The upper arm of our robot is a 116 x 5 aluminium tube with its ends bored to 107, 31 deep. I need the piece that joins it to the elbow joint's port; 800 a year.

Zero is the port's rim, 120 across. The port has a 114 recess, 6 deep, from whose floor twelve M4 hexagon screws stand on a 101 circle. They carry 8 mm washers, are put in beforehand, and stay in the port whenever the joint is changed. A dealer tightens them with an open-jaw spanner from the side. A radial M3 screw through the port's wall, 3 below the rim, fixes the angle; the first M4 stands 10° round from it, counterclockwise as you look into the port.

A rubber band, 7.5 long and 120 across, later covers the space next to the rim and needs a face to end on. The tube starts at 19.5 and takes a 6 mm pin through one wall, 15 from its end and in line with the M3 screw; the hole is reamed through tube and piece together, before they are glued. A supply pair and a signal pair run through the middle. An emergency stop of the elbow bends it with 280 N m.

Since the screws stay in, the piece has to pass over their heads. It ends in a disc 8 thick with twelve keyholes: 9 mm openings for the washers, then 4.5 mm slots that run 10° round. Push on, twist, tighten. Bending of 280 N m adds 4 x 280 / (12 x 0.101) = 0.92 kN to the most loaded screw, well under an M4's preload.

Behind the disc the neck shrinks to 87, clear of the spanner's tips, and leaves a groove 5.5 wide for heads and jaw. A 120 mm collar ends the groove and gives the band its face. From there a cove runs down to the tube's 116.

The spigot is 106.9 across and 30 long, for a 0.05 mm film of adhesive. The bending loads that film to about 1 MPa. A 6 mm cross pin sets the angle while it cures.

All this is round except keyholes and cross holes, so it is turned from thick 6061 tube. The bore is 77 at the neck, ample for the wires.

The model, in build123d:

```python
"""Elbow fitting."""

import math
from dataclasses import dataclass
from typing import NamedTuple
from build123d import *

EDGE = 0.3  # broken edge and lead-in
LEAD_IN = 0.5
SPIGOT_PLAY = 0.12
BOND_GAP = 0.1
DRILL_POINT = 140
PITCH = {2.5: 0.45, 3: 0.5, 4: 0.7, 5: 0.8, 6: 1, 8: 1.25, 12: 1.5}
CLEARANCE = {2.5: 2.9, 3: 3.4, 4: 4.5, 5: 5.5, 6: 6.6, 8: 9, 10: 11}
HEX_HEAD = {3: (5.5, 2), 4: (7, 2.8), 6: (10, 4)}  # across flats, height
CAPTIVE_WASHER = {3: (6, 0.5), 4: (8, 0.8), 6: (11, 1.6)}  # ISO 10673, small: 160 to 230 MPa on the flanks of a keyhole


def polar(radius, angle):
    return radius * math.cos(math.radians(angle)), radius * math.sin(math.radians(angle))


def slope(angle):
    return math.tan(math.radians(angle))


class Screws(NamedTuple):
    """Screws spaced evenly on a circle."""

    count: int
    thread: float
    length: float
    circle: float
    start: float = 0

    @property
    def angles(self):
        return [self.start + 360 * k / self.count for k in range(self.count)]

    @property
    def spots(self):
        return [polar(self.circle / 2, angle) for angle in self.angles]


class Ring(NamedTuple):
    bore: float
    outside: float
    width: float


class Holes(NamedTuple):
    """Like holes in one face, whose normal points out of the metal."""

    name: str
    face: Plane
    spots: list
    d: float
    depth: float
    kind: str = "through"  # or "flat", "reamed", "tapped", "tapped through"
    counterbore: tuple = ()  # diameter, depth
    countersink: float = 0
    fine: float = 0  # a pitch other than the coarse one

    @property
    def pitch(self):
        return self.fine or PITCH[self.d]

    @property
    def drill(self):
        return self.d - self.pitch if self.kind.startswith("tapped") else self.d - 0.2 if self.kind == "reamed" else self.d

    @property
    def drill_depth(self):
        return self.depth + (1.6 * self.pitch if self.kind == "tapped" else 1 if self.kind == "reamed" else 0)


SWELL = 0.75  # the body stands this far proud of the nose
MOUTH_DEPTH = 2
TWIST = 10  # locks the keyholes on the standing screws
COUPLING_START = 10
SEAL_WIDTH = 4
BEARING_LIP = 1
END_PLAY = 0.2
THREE_POSTS = (80, 180, 280)
SHIM = 0.5  # chosen from 0.1 to 0.9 by a depth gauge on the rear bearing, which sets the motor encoder's gap within 0.15
TOOTH_GAP = 2.5  # from the tips to the pin's axis
PIN_OVERTRAVEL = 0.5  # the armature seats before the pin's head does
SPRING_FITTED = 6
POST = 40
BOARD_THICKNESS = 1.6
BUSH_LENGTH = BOARD_THICKNESS  # one bush sits in the tube flange, its twin in the board
BUSH_BARB = 0.5
BARB_ROOM = 2


class BrakePin(NamedTuple):
    bush: Ring  # DIN 179
    length: float
    head: float
    hollow: float  # depth of the spring's hole in the shank
    spring: tuple  # outside, wire, active coils
    solenoid: tuple  # along the radius, across it

    floor = property(lambda p: PIN_OVERTRAVEL - p.length + p.hollow - SPRING_FITTED)  # under the spring
    span = property(lambda p: p.solenoid[1] + 7)


@dataclass(frozen=True)
class Core:
    """Shaft seats, brake, encoders and board; the medium joint shares the large one's."""

    name: str
    seal: Ring
    front_bearing: Ring
    rear_bearing: Ring
    tube_seal: Ring
    tail_bearing: Ring
    wave_spring: Ring  # as fitted
    wave_strip: tuple  # thickness, free height, newtons as fitted
    rotor_seat: float
    shaft_bore: float
    cam_seat: tuple  # depth of the cam's pocket for the shaft's end, and the web that its screws pass
    cam_screws: Screws
    tube: tuple  # outside, wall
    tube_flange: float
    tube_socket: float
    tube_screws: Screws
    bundle: float
    collar: float
    disc_seat: float
    spring_room: float
    circlip: tuple  # DIN 471: thickness, diameter of the groove, land
    circlip_room: float  # sunk into the rear plate
    magnet: float
    pole_pairs: int
    pin: BrakePin
    pin_radius: float
    reader_radius: float
    board_radius: float
    board_screw_radius: float

    hub_seat = property(lambda c: c.rear_bearing.bore)
    tube_hub = property(lambda c: 2 * c.tube[0] - 4)
    tube_bore = property(lambda c: c.tube[0] - 2 * c.tube[1])
    bush_seat = property(lambda c: c.tube_bore - BUSH_BARB)  # passes the CAN plug
    thermistor_radius = property(lambda c: c.board_radius - 8)
    tooth_tip = property(lambda c: c.pin_radius - TOOTH_GAP)


SMALL_CORE = Core("Small", seal=Ring(22, 28, SEAL_WIDTH), front_bearing=Ring(20, 27, 4), rear_bearing=Ring(15, 24, 5), tube_seal=Ring(8, 12, 3), tail_bearing=Ring(8, 12, 3.5),
                  wave_spring=Ring(20.2, 23.6, 1.5), wave_strip=(0.3, 2.4, 32), rotor_seat=18, shaft_bore=10, cam_seat=(3, 3), cam_screws=Screws(4, 2.5, 6, 17, 45),
                  tube=(8, 0.75), tube_flange=27, tube_socket=12, tube_screws=Screws(6, 2.5, 6, 19, 30), bundle=3.9,
                  collar=28, disc_seat=20, spring_room=0.55, circlip=(1.2, 19, 1.5), circlip_room=0, magnet=30, pole_pairs=32,
                  pin=BrakePin(Ring(5, 8, 12), length=13, head=9, hollow=0, spring=(4.6, 0.35, 5), solenoid=(10, 11)), pin_radius=29.5,
                  reader_radius=30, board_radius=34, board_screw_radius=30.5)
LARGE_CORE = Core("Large", seal=Ring(32, 42, SEAL_WIDTH), front_bearing=Ring(30, 42, 7), rear_bearing=Ring(25, 37, 7), tube_seal=Ring(12, 18, 3), tail_bearing=Ring(12, 18, 4),
                  wave_spring=Ring(31, 36.4, 2), wave_strip=(0.4, 3.5, 55), rotor_seat=28, shaft_bore=16, cam_seat=(4.5, 6), cam_screws=Screws(4, 3, 10, 25, 45),
                  tube=(12, 1.25), tube_flange=40, tube_socket=16, tube_screws=Screws(6, 3, 8, 31, 30), bundle=4.9,
                  collar=44, disc_seat=32, spring_room=0.95, circlip=(1.5, 30.3, 2.6), circlip_room=3, magnet=56, pole_pairs=64,
                  pin=BrakePin(Ring(6, 10, 10), length=14, head=10, hollow=4.5, spring=(3.6, 0.35, 7.5), solenoid=(13, 16)), pin_radius=35.5,
                  reader_radius=43, board_radius=47, board_screw_radius=42)


class Crown(NamedTuple):
    """A cap's raised top, and the shoulder that falls from it to the skirt."""

    radius: float
    height: float
    shift: float  # toward the side port
    notch: float  # width of a screw's seat
    shoulder: tuple  # three points of its arc: radius, and fall from the foot of the raised top
    shoulder_shift: float  # toward the side port, so that it falls furthest where the rim is lowest
    rounding: float
    skirt: float


@dataclass(frozen=True)
class Joint:
    name: str
    core: Core
    d: float  # nose and side port
    nose: float
    port: float
    rim: float  # height of the slanted rear rim at the port's side
    blend: float
    rib: float
    spigot: float
    recess: float
    keyhole_disc: float
    keyhole: float
    band: float
    ring: float  # width of the sliding ring
    coupling: Screws
    locating: tuple  # thread, length
    window: float
    post_thread: float
    post_radius: float
    post_angles: tuple
    cap_wall: float
    crown: Crown
    rear_bore: float
    gear_size: int
    ratio: int
    gear: float
    gear_screws: Screws
    roller: Ring  # inner ring of the crossed roller bearing
    roller_well: tuple  # how far that ring stands forward, and how deep the cup lies in it
    flange_screws: Screws
    flange_grip: float
    cup: tuple  # diameter, length, width of the teeth
    cam: tuple  # bore and width of the flexible bearing on it
    front_plate: float
    stator: Ring
    winding: float
    torque_constant: float  # N m for 1 A rms
    amps: float  # rms, at the rated torque
    rotor_sleeve: float
    rear_pilot: float
    rear_plate: float
    plate_screw: float
    disc_spring: tuple  # thickness, free height, newtons as fitted, where its force hardly changes with the height

    body = property(lambda j: j.d / 2 + SWELL)
    gap = property(lambda j: j.band + j.ring)
    output = property(lambda j: j.nose + j.gap)  # to the rim of the next port
    mouth = property(lambda j: j.spigot + 2.4)
    flange_face = property(lambda j: -j.output - j.recess)
    roller_front = property(lambda j: -j.nose + MOUTH_DEPTH)
    roller_face = property(lambda j: j.roller_front - j.roller_well[0])
    roller_neck = property(lambda j: j.roller.outside - 3)
    roller_back = property(lambda j: j.roller_front + j.roller.width)
    cup_foot = property(lambda j: j.roller_back - j.roller_well[1])
    gear_back = property(lambda j: j.cup_foot + j.cup[1])
    cup_end = property(lambda j: j.gear_back - 1)
    cam_face = property(lambda j: j.cup_end - j.core.cam_seat[0])
    cam_front = property(lambda j: j.cam_face - j.core.cam_seat[1])
    gear_seat = property(lambda j: j.gear_back + j.front_plate)
    front_bearing = property(lambda j: j.gear_back + SEAL_WIDTH + BEARING_LIP)
    hub_end = property(lambda j: j.front_bearing + j.core.front_bearing.width)
    stack_front = property(lambda j: j.hub_end + j.rotor_sleeve)
    stack_back = property(lambda j: j.stack_front + j.stator.width)
    rear_bearing = property(lambda j: j.stack_back + j.winding + 1)
    rear_seat = property(lambda j: j.rear_bearing + j.rear_pilot)
    pilot_bore = property(lambda j: j.stator.outside - 2)
    deck = property(lambda j: j.rear_seat + j.rear_plate)  # top of the rear plate
    tube_front = property(lambda j: j.flange_face + BUSH_LENGTH + BARB_ROOM)
    window_floor = property(lambda j: j.stator.outside / 2 + 3.5)
    leads_radius = property(lambda j: j.rear_bore / 2 - j.window / 4 - 1.5)
    cap_seat = property(lambda j: j.deck + POST + j.cap_wall)
    cap_top = property(lambda j: j.cap_seat + 1.4 * j.post_thread)
    bearing_top = property(lambda j: j.rear_bearing - END_PLAY + j.core.rear_bearing.width)
    bearing_lip = property(lambda j: j.bearing_top + j.core.wave_spring.width)
    hub_foot = property(lambda j: j.bearing_top + SHIM)
    coupling_reach = property(lambda j: j.coupling.length - j.keyhole_disc - CAPTIVE_WASHER[j.coupling.thread][1])
    pin_in_housing = property(lambda j: j.core.pin_radius > j.stator.outside / 2)


MEDIUM = Joint("Medium", LARGE_CORE, d=120, nose=68, port=82, rim=67, blend=6, rib=3.5, spigot=114, recess=6, keyhole_disc=8, keyhole=9, band=7.5, ring=3,
               coupling=Screws(12, 4, 16, 101, COUPLING_START), locating=(3, 8), window=22, post_thread=4, post_radius=51.5, post_angles=THREE_POSTS, rear_bore=115,
               cap_wall=2.5, crown=Crown(radius=51, height=1.5, shift=2, notch=10, shoulder=((54.5, 0), (59.5, 4.5), (64, 20)), shoulder_shift=2, rounding=6, skirt=6),
               gear_size=25, ratio=100, gear=108, gear_screws=Screws(12, 4, 55, 98, 15), roller=Ring(32, 80, 15), roller_well=(0.5, 0),
               flange_screws=Screws(8, 6, 20, 62), flange_grip=11, cup=(62, 27, 10), cam=(45.2, 9), front_plate=5,
               stator=Ring(53, 85, 23), winding=7, torque_constant=0.125, amps=15, rotor_sleeve=2, rear_pilot=6, rear_plate=10, plate_screw=16, disc_spring=(0.6, 1.45, 182))
SMALL = Joint("Small", SMALL_CORE, d=76, nose=45.5, port=49, rim=41, blend=5, rib=2.5, spigot=71, recess=4.5, keyhole_disc=6, keyhole=7, band=6, ring=2,
              coupling=Screws(10, 3, 12, 61, COUPLING_START), locating=(2.5, 6), window=14, post_thread=3, post_radius=31, post_angles=THREE_POSTS, rear_bore=72,
              cap_wall=2, crown=Crown(radius=32, height=1, shift=1.5, notch=8, shoulder=((34, 0), (37.5, 3), (41, 13)), shoulder_shift=1.5, rounding=4, skirt=4.5),
              gear_size=17, ratio=100, gear=68, gear_screws=Screws(8, 3, 35, 62, 22.5), roller=Ring(24, 52, 10), roller_well=(6.5, 11.5),
              flange_screws=Screws(8, 4, 8, 39), flange_grip=3.5, cup=(43, 26.5, 6), cam=(30.3, 6), front_plate=4,
              stator=Ring(31, 50, 14), winding=4, torque_constant=0.115, amps=4, rotor_sleeve=1, rear_pilot=3, rear_plate=4.5, plate_screw=10, disc_spring=(0.35, 0.95, 72))
UPPER_TUBE = (116, 5)  # outside, wall
BOND_LENGTH = 30
TUBE_PIN = (6, 8)  # diameter, length; clocks and locks each bond through one wall, flush with the tube's outside
ELBOW_COLLAR, ELBOW_TAPER = 4, 8


def side(x, z):
    """The plane that looks along +x, with its own x upward."""
    return Plane((x, 0, z), (0, 0, 1), (1, 0, 0))


def half_section(outside, inside=(), edge=EDGE):
    """Section of a round piece from its steps (diameter, from, to), rising along z; steps that don't meet are joined by a cone. Square outer corners are broken."""
    corners = [(d / 2, z) for d, *ends in outside for z in ends]
    corners += [(d / 2, z) for d, *ends in inside for z in ends][::-1] or [(0, corners[-1][1]), (0, corners[0][1])]
    corners = [Vector(p) for p, q in zip(corners, corners[1:] + corners[:1]) if math.dist(p, q) > 1e-6]
    turns = [(b, b - a, c - b) for a, b, c in zip(corners[-1:] + corners, corners, corners[1:] + corners[:1])]
    sharp = [at for at, u, v in turns if at.X > 0 and u.cross(v).Z > 0 and abs(u.dot(v)) < 1e-6 and min(u.length, v.length) > 1.5 * edge]
    with BuildSketch(Plane.XZ) as section:
        Polygon(*corners, align=None)
        if edge and sharp:
            chamfer([v for v in section.vertices() if any((Vector(v) - at).length < 1e-6 for at in sharp)], edge)
    return section.sketch


def hole_section(h):
    rim = [(h.d / 2, 0)]
    if h.counterbore:
        rim = [(h.d / 2, -h.counterbore[1]), (h.counterbore[0] / 2, -h.counterbore[1]), (h.counterbore[0] / 2, 0)]
    if h.countersink:
        rim = [(h.d / 2, (h.d - h.countersink) / 2), (h.countersink / 2, 0)]
    floor = [(0, -h.depth)]
    if h.drill_depth > h.depth:
        floor = [(0, -h.drill_depth - h.drill / 2 / slope(DRILL_POINT / 2)), (h.drill / 2, -h.drill_depth), (h.drill / 2, -h.depth)]
    with BuildSketch(Plane.XZ) as section:
        Polygon(*floor, (h.d / 2, -h.depth), *rim, (0, 0), align=None)
    return section.sketch


def drill(holes):
    """Cuts the holes into the piece that is being built."""
    for h in holes:
        with BuildPart(mode=Mode.PRIVATE) as hole:
            revolve(hole_section(h), Axis.Z)
        with Locations(h.face), Locations(*h.spots):
            add(hole.part, mode=Mode.SUBTRACT)


def tapped(name, face, spots, thread, engaged):
    return Holes(name, face, spots, thread, round(engaged + 1.5 * PITCH[thread] + 0.3, 1), "tapped")


def radial(j, rim, diameter):
    return Plane(rim.from_local_coords((diameter / 2, 0, -j.recess / 2)), rim.z_dir, rim.x_dir)


def locating_thread(j, rim):
    return tapped("locating thread", radial(j, rim, j.spigot), [(0, 0)], j.locating[0], j.locating[1] - (j.d - j.spigot) / 2)


def keyholes(j, rim):
    radius = j.coupling.circle / 2
    with BuildSketch() as keyhole:
        SlotArc(Edge.make_circle(radius, start_angle=0, end_angle=TWIST), CLEARANCE[j.coupling.thread])
        with Locations(polar(radius, TWIST)):
            Circle(j.keyhole / 2)
    with BuildSketch(rim.offset(-j.recess)) as pattern:
        for angle in j.coupling.angles:
            add(keyhole.sketch, rotation=angle)
    return pattern.sketch


def fitting_neck(j):
    """Clear of the tips of an open spanner as it swings."""
    return j.coupling.circle - 2 * HEX_HEAD[j.coupling.thread][0]


def fitting_bore(j, size):
    return min(fitting_neck(j), size[0] - 2 * size[1]) - 2 * size[1]


def tube_seat(size):
    """The ends of a tube are bored to this."""
    return size[0] - 2 * size[1] + 1


def tube_pin_hole(d, z, angle):
    return Holes("pin hole", Plane(Rot(0, 0, angle) * side(d / 2, z).location), [(0, 0)], TUBE_PIN[0], TUBE_PIN[1], "reamed")


def fitting_holes(j, size, end):
    return [locating_thread(j, Plane.XY), tube_pin_hole(tube_seat(size), end + BOND_LENGTH / 2, 180 if j is SMALL else 0)]


j = MEDIUM
size = UPPER_TUBE
collar = ELBOW_COLLAR
taper = ELBOW_TAPER

back, end = j.keyhole_disc - j.recess, j.band + collar + taper
neck, spigot = fitting_neck(j), size[0] - 2 * size[1]
flare = [(size[0], end, end)] if taper else []
with BuildPart() as piece:
    revolve(half_section([(j.spigot - SPIGOT_PLAY, -j.recess, back), (neck, back, j.band), (j.d, j.band, j.band + collar), *flare, (tube_seat(size) - BOND_GAP, end, end + BOND_LENGTH)],
                         [(fitting_bore(j, size), -j.recess, end), (spigot - 2 * size[1] + 2, end, end + BOND_LENGTH)], LEAD_IN), Axis.Z)
    if taper:
        with BuildSketch(Plane.XZ):
            with BuildLine():
                cove = TangentArc((size[0] / 2, end), (j.d / 2, end - taper), tangent=(0, -1))
                Polyline(cove @ 1, (j.d / 2, end), cove @ 0)
            make_face()
        revolve(axis=Axis.Z, mode=Mode.SUBTRACT)
    extrude(keyholes(j, Plane.XY), amount=j.keyhole_disc, mode=Mode.SUBTRACT)
    drill(fitting_holes(j, size, end))

result = piece.part
```
